Close the open end of a small bearing pod on a drone's camera gimbal, keep the bearing's carrier from wandering out, and leave the camera's leads free to twist by ±90 degrees. The pod is 27 mm outside and 23.8 mm in the bore. Measured inward from its end face, the carrier begins at 7.5 mm, the leads (2 mm and 1 mm) come out of the bearing's centre through a 12 mm bush flange, and they leave through a 6 mm channel in the aft wall, centred at 4.7 mm. A 2.4 mm screw hole passes the top wall at 3.7 mm. The cap comes off for repairs; 100 a year, in spray and dust.

One screw through the pod's top wall is all there is to hold the cap, so it needs a spigot for that screw to bite into. The spigot is 23.4 mm across, an easy fit in the bore, and 7.2 mm long. It ends 0.3 mm before the carrier, which it keeps in place without clamping it.

Its middle is open to 14 mm, so the bush flange and the twisting leads have room. An 8 mm notch on the aft side lets the leads pass into their channel. The ring that remains is 4.7 mm thick and takes a 1.7 mm pilot hole for a 2.2 mm thread-forming screw.

A 1.5 mm disc covers the pod's full 27 mm, with its outer edge rounded by 1 mm. Sintered PA12 forms disc, notch and cross hole in one step and holds a formed thread.

The part in CadQuery (millimetres):

```python
"""Pod cap. Closes the idler pod; its spigot is notched for the camera leads.
z = 0 is the pod's end face, and the spigot reaches inward from it, toward -z; x points aft, y up."""

import cadquery as cq

SMALL_PILOT = 1.7  # for 2.2 thread-forming screws
LEAD_IN = 0.3
PILOT_PLAY = 0.2
IDLER_POD, IDLER_POD_D = (28.5, 47), 27
CHANNEL_D = 6
CASE_X = (-16.5, 27.5)
STUB_SHOULDER = 4.5
BEARING_W = 5
CARRIER_D = 23
CARRIER_LIP = 1
BEARING_X = CASE_X[1] + STUB_SHOULDER
POD_BORE = 23.8
POD_CAP_T = 1.5
POD_SCREW_X = 41.8

reach = IDLER_POD[1] - POD_CAP_T - (BEARING_X + BEARING_W + CARRIER_LIP) - 0.3
cap = cq.Workplane("XY").circle(IDLER_POD_D / 2).extrude(POD_CAP_T).faces(">Z").edges().fillet(1)

notch = cq.Workplane("XY", origin=(0, 0, -reach)).box(
    CARRIER_D, CHANNEL_D + 2, reach, centered=(False, True, False)
)
spigot = (
    cq.Workplane("XY")
    .circle(POD_BORE / 2 - PILOT_PLAY)
    .extrude(-reach)
    .faces("<Z")
    .edges()
    .chamfer(LEAD_IN)
    .faces("<Z")
    .workplane()
    .hole(CARRIER_D - 2 * 4.5)
    .cut(notch)
)

height = POD_SCREW_X - IDLER_POD[1] + POD_CAP_T
pilot = cq.Workplane("XZ", origin=(0, 0, height)).circle(SMALL_PILOT / 2).extrude(-CARRIER_D)

result = cap.union(spigot).cut(pilot)
```
